This part closes the top of a DN32 PN16 globe valve, seals and guides its stem, and holds the nut the stem climbs in. Heights are from the underside of its spigot.

- Body: 62 mm recess, rim 68 across and 3 high; gasket 54.5 x 61.5 underneath; four M10 studs on a 60 mm square, ending at 31.5, 7.5 kN each.
- Stem: 18 mm. When open, its 45° collar must stop here, 21.5 mm across at height 0.
- Five packing rings, 18 x 25, from height 9; 25 mm high loose, 20 pressed.
- Gland: 24.8 mm sleeve, 36 x 89 flange, 35 high overall; goes in from the front. Two M10 x 50 bolts, 66 apart front to back, pull 1.5 kN each, heads at 28.6.
- Stem nut: M27 x 1.5 from 83.5 to 93.5, then a 28.8 mm head from 96.5 to 106.5; M5 lock screw at 100.5.
- Stem thrust 14 kN either way; 16 bar.
- 5,000 yearly.

One grey-iron casting joins flange, stuffing box and yoke, so stem guide, packing and nut can be bored in line. The nut's thread bore is wider than the 25 mm box, which lets the boring tool pass through it.

The casting parts in the plane of the yoke and needs no core. The window and the lugs' open slots draw from the sand front and back. The window is 42 mm wide and 44 high, enough for the 35 mm gland to enter. The gland's bolt heads hook under the two lugs.

The yoke's arms combine a 24 mm deep band with an 11 mm rib, arched from the flange to a 41 mm boss. The box wall is 10.5 mm thick and flares into flange and lugs.

The flange is lobed round the studs and up to 14.5 mm thick, spot-faced under the washers. Its step stays 2 mm above the body's rim, so the gasket takes all the stud load. A 90° cone under the 18.5 mm guide stops the stem's collar.

The model, in CadQuery:

```python
"""Bonnet."""

import math
import cadquery as cq

LENGTH = 180
EDGE = 1
DRAFT = 1.2
STUD_PITCH = 60
LOBE_R = 12.5
LOBE_BLEND = 7
LOBE_EDGE = 3.5
PLATE = 72  # the lobed flanges from front to back, between their lobes
RECESS_D = 62
SLIP = 0.2
SPIGOT_D, STEP_D, STEP_Z, PLATE_Z, PLATE_T, WASHER_Z, SPOT_D, M10_HOLE = RECESS_D - SLIP, 67, 5, 6.5, 14.5, 18.5, 22, 11
BOX_D, BOX_TOP, LUG_T, LUG_ROOT, LUG_TIP = 46, 39, 11, 54, 26
WINDOW_W, WINDOW_R, BOSS_D, BOSS_Z, YOKE_TOP = 42, 7, 41, 83, 107
RIB_ARCH = [(29.5, 14), (42.5, 57), (41.5, 76), (17, 105.5)]
BAND_ARCH = [(22.5, 14), (33.5, 57), (33, 76), (12, 99)]
RIB_ARCH_T, BAND_ARCH_T, LUG_REACH = 11, 24, 40
GUIDE_D, BACK_SEAT, BOX_FLOOR = 18.5, 1.5, 9
PACKING_D = 25
NUT_L = 23
NUT_THREAD = 27
NUT_HEAD_D = 29
NUT_HEAD_H = 10
NUT_SUNK = 0.5
VEE_Z = 17.5
LOCK_D = 5
LOCK_L = 8
LOCK_BIAS = 0.5
LOCK_TURN = 30  # from the back of the boss, clear of the yoke's highest stress
NUT_Z = YOKE_TOP - NUT_SUNK - NUT_L
LOCK_Z = NUT_Z + VEE_Z - LOCK_BIAS
GLAND_PITCH = 66


def slope(degrees):
    return math.tan(math.radians(degrees))


def turned(*points):
    """A solid of revolution about Z through (radius, z) points."""
    return cq.Workplane("XZ").polyline(points).close().revolve(360, (0, 0, 0), (0, 1, 0))


def seams(body, *parts):
    """The edges of a body that none of the parts it was joined or cut from had."""
    old = cq.Compound.makeCompound([e for part in parts for e in part.edges().vals()])

    def is_new(edge):
        points = [edge.positionAt(t).toTuple() for t in (0.3, 0.6)]
        return any(cq.Vertex.makeVertex(*p).distance(old) > 1e-3 for p in points)

    return body.edges().filter(is_new)


def wedge(thick):
    """The draft of a plate on z = 0, from the parting at y = 0 forward."""
    return cq.Workplane("XZ", origin=(0, 0, thick / 2)).rect(LENGTH, thick).extrude(LENGTH / 2, taper=DRAFT)


def lobed_plate(thick):
    """The four-lobed flange of the bonnet joint, on z = 0. Its sides run straight from lobe to lobe, drafted from the parting."""
    stud = STUD_PITCH / 2
    touch_x = stud + LOBE_R * math.cos(math.radians(DRAFT))
    touch_y = stud + LOBE_R * math.sin(math.radians(DRAFT))
    side = touch_x + touch_y * slope(DRAFT)
    # centre of the blend between lobe and front, from the stud
    blend_y = PLATE / 2 + LOBE_BLEND - stud
    blend_x = math.sqrt((LOBE_R + LOBE_BLEND) ** 2 - blend_y**2)
    share = LOBE_R / (LOBE_R + LOBE_BLEND)
    neck_x, neck_y = stud - blend_x * share, stud + blend_y * share
    return (
        cq.Workplane("XY")
        .moveTo(side, 0)
        .lineTo(touch_x, -touch_y)
        .tangentArcPoint((neck_x, -neck_y), relative=False)
        .tangentArcPoint((stud - blend_x, -PLATE / 2), relative=False)
        .lineTo(blend_x - stud, -PLATE / 2)
        .tangentArcPoint((-neck_x, -neck_y), relative=False)
        .tangentArcPoint((-touch_x, -touch_y), relative=False)
        .lineTo(-side, 0)
        .close()
        .extrude(thick)
        .intersect(wedge(thick))
        .edges()
        .filter(lambda e: abs(e.tangentAt(0.5).z) < 0.5 and e.Center().y < -0.1)
        .fillet(LOBE_EDGE)
        .mirror("XZ", union=True)
    )


def arch(outline, thick, edge):
    """One web of the yoke, through both arms."""
    foot, waist, shoulder, top = outline
    return (
        cq.Workplane("XZ", origin=(0, thick / 2, 0))
        .moveTo(0, foot[1])
        .lineTo(*foot)
        .threePointArc(waist, shoulder)
        .tangentArcPoint(top, relative=False)
        .hLineTo(0)
        .mirrorY()
        .extrude(thick)
        .edges("|Y and >Z")
        .fillet(10)
        .faces("|Y")
        .edges("not <Z")
        .fillet(edge)
    )


def lugs():
    """The two slotted lugs that the gland bolts hook under, on z = 0."""
    slot_y = GLAND_PITCH / 2 - M10_HOLE / 2
    slot_end = (M10_HOLE + 0.6) / 2 - LUG_REACH / 2 * slope(DRAFT)
    slot_mouth = slot_end + (LUG_REACH - slot_y) * slope(DRAFT)
    return (
        cq.Workplane("XY")
        .polyline(
            [
                (-LUG_ROOT / 2, 0),
                (-LUG_TIP / 2, -LUG_REACH),
                (-slot_mouth, -LUG_REACH),
                (-slot_end, -slot_y),
                (slot_end, -slot_y),
                (slot_mouth, -LUG_REACH),
                (LUG_TIP / 2, -LUG_REACH),
                (LUG_ROOT / 2, 0),
            ]
        )
        .close()
        .extrude(LUG_T)
        .edges("|Z")
        .edges(">>Y[1]")
        .fillet(M10_HOLE / 2 - 0.5)
        .edges("|Z and <Y")
        .fillet(2.5)
        .intersect(wedge(LUG_T))
        .edges()
        .filter(lambda e: abs(e.tangentAt(0.5).z) < 0.5 and e.Center().y < -0.1 and e.Center().z > LUG_T / 2)
        .fillet(1.5)
        .mirror("XZ", union=True)
    )


def bonnet_outside():
    boss = (
        turned((0, BOSS_Z - 2 * WINDOW_R), (BOSS_D / 2, BOSS_Z - 2 * WINDOW_R), (BOSS_D / 2, YOKE_TOP), (0, YOKE_TOP + 1))
        .rotate((0, 0, 0), (0, 0, 1), 90)
        .edges("%CIRCLE")
        .edges(">Z")
        .fillet(4)
    )

    band = arch(BAND_ARCH, BAND_ARCH_T, 3)
    body = seams(boss.union(band), boss, band).filter(lambda e: e.Center().z > BOSS_Z - WINDOW_R).fillet(6)

    rib = arch(RIB_ARCH, RIB_ARCH_T, 4.5)
    body = seams(body.union(rib), body, rib).filter(lambda e: e.Center().z > PLATE_Z + PLATE_T).fillet(2)

    window_h = BOSS_Z - BOX_TOP + 2
    window = (
        cq.Workplane("XZ", origin=(0, 0, BOSS_Z - window_h / 2))
        .placeSketch(cq.Sketch().rect(WINDOW_W, window_h).vertices().fillet(WINDOW_R))
        .extrude(BOSS_D, taper=-DRAFT)
        .mirror("XZ", union=True)
    )
    body = seams(body.cut(window), body, window).fillet(2)

    hooks = lugs().translate((0, 0, BOX_TOP - LUG_T))
    body = (
        seams(body.union(hooks), body, hooks)
        .filter(lambda e: BOX_TOP - LUG_T + 2 < e.Center().z < BOX_TOP - 3)
        .fillet(2.5)
    )

    body = body.union(lobed_plate(PLATE_T).translate((0, 0, PLATE_Z)))
    body = body.union(
        turned((0, STEP_Z + 0.5), (STEP_D / 2, STEP_Z + 0.5), (STEP_D / 2 + 2, PLATE_Z + 1), (STEP_D / 2 + 2, PLATE_Z + 4), (0, PLATE_Z + 4))
    )  # root of the step

    box, floor, roof = BOX_D / 2, PLATE_Z + PLATE_T - 1, BOX_TOP - LUG_T
    # foot of the yoke
    body = body.union(
        cq.Workplane("XY", origin=(0, 0, floor - 1))
        .placeSketch(cq.Sketch().rect(PLATE + 2, BAND_ARCH_T + 10).vertices().fillet(BAND_ARCH_T / 2 + 3))
        .extrude(7)
        .faces(">Z")
        .edges()
        .chamfer(6)
    )
    # the box's wall, flared into plate and lugs
    return body.union(
        cq.Workplane("XZ")
        .moveTo(box + 2, floor)
        .threePointArc((box, (floor + roof + 1) / 2), (box + 2, roof + 1))
        .lineTo(0, roof + 1)
        .lineTo(0, floor)
        .close()
        .revolve(360, (0, 0, 0), (0, 1, 0))
    )


bonnet = bonnet_outside().union(
    turned((0, 0), (SPIGOT_D / 2 - EDGE / 2, 0), (SPIGOT_D / 2, EDGE / 2), (SPIGOT_D / 2, STEP_Z), (STEP_D / 2, STEP_Z), (STEP_D / 2, PLATE_Z + 3), (0, PLATE_Z + 3))
)

# seat of the stem nut
bonnet = bonnet.cut(
    cq.Workplane("XY", origin=(0, 0, YOKE_TOP - NUT_SUNK - NUT_HEAD_H)).circle(NUT_HEAD_D / 2).extrude(2 * NUT_HEAD_H)
)
bonnet = bonnet.cut(
    cq.Workplane("XY", origin=(0, 0, BOSS_Z - 1)).circle(NUT_THREAD / 2).extrude(YOKE_TOP - BOSS_Z + 1)
)
# stuffing box
bonnet = bonnet.cut(
    cq.Workplane("XY", origin=(0, 0, BOX_FLOOR)).circle(PACKING_D / 2).extrude(BOX_TOP - BOX_FLOOR + 1)
)
# stem guide and back seat
bonnet = bonnet.cut(
    turned((0, 0), (GUIDE_D / 2 + BACK_SEAT, 0), (GUIDE_D / 2, BACK_SEAT), (GUIDE_D / 2, BOX_TOP), (0, BOX_TOP))
)
bonnet = (
    bonnet.copyWorkplane(cq.Workplane("XY", origin=(0, 0, WASHER_Z + 5)))
    .rarray(STUD_PITCH, STUD_PITCH, 2, 2)
    .cboreHole(M10_HOLE, SPOT_D, 5, WASHER_Z)
)
bonnet = bonnet.cut(
    cq.Workplane("XZ", origin=(0, BOSS_D / 2, LOCK_Z))
    .circle(LOCK_D / 2)
    .extrude(LOCK_L, both=True)
    .rotate((0, 0, 0), (0, 0, 1), -LOCK_TURN)
)

result = bonnet
```
